A corrugated cable conduit runs past a robot's cast column. At one point it must be held clear of the iron, and this part lifts its clamp to the right height.

- Below: a spot face 28 mm across on the column, with an M8 thread 15 mm deep in its middle.
- Above: a polyamide clamp with a foot 24 mm wide and 8 mm thick, and a steel bush with a 9 mm hole. Its foot must sit 40 mm above the spot face.
- One M8 x 60 screw is available, grade 8.8.
- The conduit's middle lies 29 mm above the underside of the clamp's foot. The moving arm tugs it sideways with up to 200 N.
- 400 a year.
- Dusty hall, hosed down.

A plain spacer does the job, with the one long screw running through clamp, post and into the column: 60 - 8 - 40 leaves 12 mm of thread, 1.5 diameters.

The post is 22 mm across. That stays within the clamp's 24 mm foot and 3 mm inside the spot face's edge, so it always stands on the milled surface. It is also wide enough not to rock. The tug makes 200 x 0.069 = 14 Nm at the foot, while the screw's preload of about 17 kN resists tipping with 17,000 x 0.011 = 187 Nm.

It is turned from free-cutting bar, drilled 9 mm right through and parted off at 40 mm, with small chamfers on the outer edges. Nothing here needs a stronger steel. Blackening would hardly keep rust off in a hall that is hosed down, so the post is zinc-plated, 12 µm thick, and passivated. The plating narrows the 9 mm hole by only 0.024 mm, and the M8 screw still passes freely.

The model, in build123d:

```python
"""Clamp post."""

from collections import namedtuple
from build123d import *

GROOVE_DEPTH = 2.35
GROOVE_WIDTH = 4
POST_D = 22
POST_HEIGHT = 40
Turned = namedtuple("Turned", "outside bore grooves", defaults=((), ()))


def shaft_step(r, start, end, first=0.5, last=0.5):
    return [*[(r - first, start)] * bool(first), (r, start + first), (r, end - last), *[(r - last, end)] * bool(last)]


def bore_step(r, start, end, first=0.5, last=0.5):
    return [*[(r + first, start)] * bool(first), (r, start + first), (r, end - last), *[(r + last, end)] * bool(last)]


# Zinc-plated, 0.012 mm thick, and passivated; the sizes are those before plating
POST = Turned(shaft_step(POST_D / 2, 0, POST_HEIGHT), bore_step(4.5, 0, POST_HEIGHT, 0, 0))


def outline(corners):
    """A sketch through (x, y) corners; a third number rounds that corner."""
    turning = sum(a[0] * b[1] - b[0] * a[1] for a, b in zip(corners, [*corners[1:], corners[0]]))
    with BuildSketch() as sketch:
        Polygon(*[corner[:2] for corner in corners[::1 if turning > 0 else -1]], align=None)
        for x, y, *radius in corners:
            if radius:
                fillet(sketch.vertices().sort_by_distance((x, y, 0))[0], radius[0])
    return sketch.sketch


def spun(corners):
    """A solid of revolution about z through (radius, z) corners."""
    with BuildPart() as solid:
        revolve(Plane.XZ * outline(corners), Axis.Z)
    return solid.part


def sleeve(inner, outer, start, end):
    return spun([(inner, start), (outer, start), (outer, end), (inner, end)])


def lathe(piece):
    """Revolves a turned piece into the part that is being built."""
    bore = piece.bore or [(0, piece.outside[0][1]), (0, piece.outside[-1][1])]
    revolve(Plane.XZ * outline([*piece.outside, *bore[::-1]]), Axis.Z)
    for groove in piece.grooves:
        add(ring_groove(*groove), mode=Mode.SUBTRACT)


def ring_groove(r, middle, way, width=GROOVE_WIDTH, depth=GROOVE_DEPTH):
    return sleeve(*sorted((r - way, r + way * depth)), middle - width / 2, middle + width / 2)


with BuildPart() as post:
    lathe(POST)

result = post.part
```
